A thin plastic hood covers the drive wheels of our robot, and the wheel's end bolt turns only 4 mm inside it. Trolleys will knock the hood's side; take 500 N at 140 mm above the floor. I want something on the frame that catches the wall first, 58 mm ahead of and behind each axle.

From the centreline: a steel frame tube spans 167.5 to 192.5 mm, with its top 165 mm above the floor. The hood's inner face is at 266.3 mm at a height of 135, leaning in to 265.3 at 185. The wheel is 150 mm across, centred 75 mm up, with its outer face at 240 mm; it rises 13 mm on its spring and must slide off sideways when the hood is away. Make 800 a year.

The support has to reach over the tyre and come down outside it, so it is an upside-down L. Its arm, 20 mm high, lies on the frame tube and is welded there. Its leg, 18 mm wide, hangs down to 135 mm above the floor.

The outer edge follows the hood's lean with a gap of 1.5 mm, so a knock at 140 mm that falls on a leg, or spans both, meets steel before the wall can reach the bolt 4 mm in. A trolley's corner midway between the legs isn't caught: there the 3 mm wall spans 110 mm, and 500 N bows it by far more than 4 mm, onto the bolt. To catch it, glue a steel bar, 124 × 20 × 5 mm, inside the hood's wall from 135 to 155 mm above the floor, where it bears on both legs and comes away with the hood. The 1.5 mm gap has no room for it, so the support's outer edge must move in by 5 mm over its whole height; the leg is then 13 mm wide and sees 74 MPa. Midway between the legs, 500 N bends the bar with 500 × 110 / 4 = 13.75 N m, or 165 MPa, and bows it by 0.3 mm. The leg's inner edge is 6 mm outside the tyre. At 55 mm from the axle the wheel's top is 126 mm high, so it slides out under the leg with 9 mm to spare.

500 N at 140 mm bends the arm with 500 × 35 = 17.5 N m, or 44 MPa in a 20 × 6 section. Laser-cut S235 plate, 6 mm thick, needs no folding, and its free corners are rounded to 5 mm.

CAD program (OpenSCAD, mm):

```openscad
// Hood rib. It reaches over the wheel from the frame tube, and keeps the hood off it.
//
// It is drawn lying flat: x runs outward from the robot's centreline, y up from the floor, and z through the plate.

$fn = 96;

HALF_W = 267;
SHOULDER_Z = 255;
SHELL = 3;
DRAFT = 1.1;  // the walls lean so that they leave the forming tool
TUBE = 25;
LUG_T = 6;
RAIL_X = 180;
RAIL_IN = RAIL_X - TUBE / 2;
BRIDGE_Z = 140;  // underside of the frame tube
RIB_W = 18;
RIB_LOW = 135;
RIB_R = 5;
HOOD_PLAY = 1.5;

// How far the hood's outer face lies inside HALF_W at a height; negative below SHOULDER_Z, where it lies outside.
function lean(z) = (z - SHOULDER_Z) * tan(DRAFT);

// How far from the middle the frame may reach at a height.
function inside_hood(z) = HALF_W - lean(z) - SHELL - HOOD_PLAY;

seat = BRIDGE_Z + TUBE;
top = seat + RIB_W + 2;
leg = inside_hood(seat) - RIB_W;

module outline() {
    // The arm starts short of the rail, so that trimming it leaves square corners there.
    start = RAIL_IN - 2 * RIB_R;
    intersection() {
        offset(r = RIB_R) offset(r = -2 * RIB_R) offset(delta = RIB_R)
            polygon([
                [start, seat],
                [leg, seat],
                [leg, RIB_LOW],
                [inside_hood(RIB_LOW), RIB_LOW],
                [inside_hood(top), top],
                [start, top]
            ]);
        translate([RAIL_IN, 0])
            square([HALF_W - RAIL_IN, SHOULDER_Z]);
    }
}

linear_extrude(height = LUG_T)
    outline();
```
